A toy robot holds its left hand, a closed fist, against its hip; the hand doesn't move, but a child will pull and push it with up to 70 N. Measured from the axis of a screw boss inside the body, on the plane of the body's seam: the hip's surface is 17.4 mm outward (about 1.5 mm less at 18 mm to the front or rear) and has a slot there, 16.7 mm high and 3.3 mm wide, centred on both; the boss, 5.6 to 5.7 mm thick, comes from the front and crosses a gap of 3.2 mm; the arm ends 14.1 mm above, in a circle of 9.3 mm radius centred 19.4 mm outward and 3 mm to the rear, and the hand should seem to continue it. The fist must stay within 36 mm outward of the boss so that the feet protect it, and 50,000 left hands are made a year for this cheap toy.

The slot and the boss suggest a tongue that passes into the body and is locked by the boss, so no glue is needed. The tongue is 16 x 2.6 mm at its tip and grows by draft to 16.4 x 3.0 mm at the hip. Its 6.1 mm eye has a lead-in on the front, where the boss enters.

Bending governs. A 70 N push to the rear, halfway out on the fist, acts 6.8 mm from the hip: 476 N mm / 24.6 mm³ = 19 MPa. At the fist's outer tip it would be twice that, near the yield of ABS, so this needs a test. The tongue runs on inside the fist as a web and joins it only at the 2 mm outer wall. The whole load passes through that joint, so the test must cover it too.

The fist is a shell of ABS, open toward the hip, which hides the hollow but for a slit of up to 1.7 mm at the front and rear edges. Its outer wall is 2 mm thick and its sides are 1.5 to 2.6 mm, thinnest at the rear corner under the arm; about 1 mm remains under the creases. It is 13 mm thick and is cut flat just under the arm. Four creases, up to 1.6 mm deep, suggest fingers and thumb. It is moulded with its core from the hip and a side pin for the eye. The creases sweep toward the wrist on their way outward, by 6 mm at the fist's tip if measured along its outline at the hip; as the fist narrows and the creases fade, at most about 2.4 mm of this shows. With a sweep of 11 mm the rearmost crease, on the underside, would catch in the mould as it opens outward: the crease would sweep sideways faster than the fist narrows, which makes an undercut of about 0.15 mm.

CAD program (FreeCAD, mm):

```python
"""Left hand. x is outward, y to the rear and z up, from the ground under the body's middle; the boss's axis is at x = 46, z = 76.5, and the seam at y = 0."""

import math
import FreeCAD as App
import Part
from FreeCAD import Vector

TRIM_WALL = 2  # of the fist's outer wall; its sides gain 0.4 of the creases' depth, measured toward the dome's middle
POST_DRAFT = 1  # that of the flat cut under the arm
LEAD_IN = 0.4  # at the eye
FAR = 150
TONGUE_T, TONGUE_W, EYE_D, EYE_W = 3, 16, 6.1, 10.4  # the tongue's thickness at the hip and width at its tip; the eye's bore, and twice the distance from its axis to the tip
WRIST = (65.4, 90.6, 9.3, 0)
HAND = [(2, 103), (7.5, 99), (12.5, 89.5), (17, 80.5), (18.5, 71), (15.5, 62.8), (5.5, 60.8), (-5, 62.2), (-12.7, 64.8), (-16, 71), (-17.6, 78.5), (-14.5, 85), (-7.2, 91), (-3, 99)]
HAND_CREASES, CREASE = (54.5, 65, 74.5, 87.8), (1.6, 1.5, 6)  # depth, half width, and sweep toward the wrist, of which 11 would make an undercut
HAND_TOP = (13, 9.5, 75.5)  # height off the hip, y, z
HAND_DOME = [(0, 1, 1), (0.22, 0.965, 1), (0.44, 0.895, 1), (0.63, 0.79, 0.9), (0.78, 0.65, 0.65), (0.9, 0.46, 0.25), (0.97, 0.26, 0), (1, 0.07, 0)]  # shares of height, size and crease
HIP_X = 63.7
HAND_EYE, HAND_TONGUE_T = (46, 76.5), 2.6  # the tongue's thickness at its tip


def tan(degrees):
    return math.tan(math.radians(degrees))


def rounded(x, z, w, h, r):
    """A rectangle across x with round corners, w along y and h along z."""
    arcs = []
    for k, (sy, sz) in enumerate([(1, 1), (-1, 1), (-1, -1), (1, -1)]):
        y0, z0 = sy * (w / 2 - r), z + sz * (h / 2 - r)
        angles = [math.radians(90 * k + a) for a in (0, 45, 90)]
        arcs.append([Vector(x, y0 + r * math.cos(a), z0 + r * math.sin(a)) for a in angles])
    edges = []
    for arc, following in zip(arcs, arcs[1:] + arcs[:1]):
        edges.append(Part.Arc(*arc).toShape())
        edges.append(Part.LineSegment(arc[-1], following[0]).toShape())
    return Part.Wire(edges)


def block(x, z, w, h, length, r, draft):
    """A rib that starts at x, w by h, and widens by the draft."""
    ends = []
    for at in (0, length):
        more = at * tan(draft)
        ends.append(rounded(x + at, z, w + 2 * more, h + 2 * more, r + more))
    return Part.makeLoft(ends, True, True)


def eye(x, y, z, d, depth):
    """A hole toward the rear with a lead-in in the face that lies at y."""
    r, front = d / 2, Vector(0, -1, 0)
    bore = Part.makeCylinder(r, depth - LEAD_IN, Vector(x, y + depth, z), front)
    lead_in = Part.makeCone(r, r + 1.5 * LEAD_IN, 1.5 * LEAD_IN, Vector(x, y + LEAD_IN, z), front)
    return bore.fuse(lead_in)


def knots(points):
    steps = [math.dist(a, b) for a, b in zip(points, points[1:] + points[:1])]
    return [sum(steps[:k]) for k in range(len(steps) + 1)]


def loop(points, spacing):
    curve = Part.BSplineCurve()
    curve.interpolate(Points=[Vector(*p) for p in points], PeriodicFlag=True, Parameters=[float(s) for s in spacing])
    return Part.Wire([curve.toShape()])


def hand_body(less=0.0):
    """The closed fist, standing on the hip; less gives the room inside it."""
    (high, *top), (deep, wide, sweep), count = HAND_TOP, CREASE, 30 if less else 100
    middle = Vector(top[0], top[1], 0)
    rim, rings = loop(HAND, knots(HAND)).Edges[0], []
    length = rim.Length
    for share, size, crease in HAND_DOME:
        ring = []
        for k in range(count):
            at_rim = (k / count + sweep * share**2 / length) % 1 * length
            spoke, along = rim.valueAt(rim.getParameterByLength(at_rim)) - middle, length * k / count
            dent = less + deep * crease * (0.4 if less else sum(math.exp(-((along - at) / wide) ** 2) for at in HAND_CREASES))
            point = middle + spoke * (size * (1 - dent / spoke.Length))
            ring.append((HIP_X + share * (high - less) - less / 4 * (1 - share), point.x, point.y))
        rings.append(ring)
    fist = Part.makeLoft([loop(ring, range(count + 1)) for ring in rings], True, False, False, 8)
    under_arm = Part.makeBox(FAR, FAR, FAR)
    under_arm.Placement = App.Placement(Vector(HIP_X - 2, -FAR / 2, WRIST[1] - 0.1 - less), App.Rotation(Vector(0, 1, 0), POST_DRAFT))
    return fist.cut(under_arm)


def hand_pin():
    x, z = HAND_EYE
    return eye(x, -HAND_TONGUE_T / 2, z, EYE_D, 1.5 * TONGUE_T)


def hand_blank():
    x, z = HAND_EYE
    tip = x - EYE_W / 2
    tongue = block(tip, z, HAND_TONGUE_T, TONGUE_W, HIP_X - tip, 0.6, 0.5)
    web = block(tip, z, HAND_TONGUE_T, TONGUE_W, HIP_X - tip + HAND_TOP[0], 0.6, 0.5)  # runs on inside the fist as a web
    room = hand_body(TRIM_WALL).cut(web)
    fist = hand_body().cut(room)
    return fist.fuse(tongue).removeSplitter()


result = hand_blank().cut(hand_pin())
Part.show(result)
```
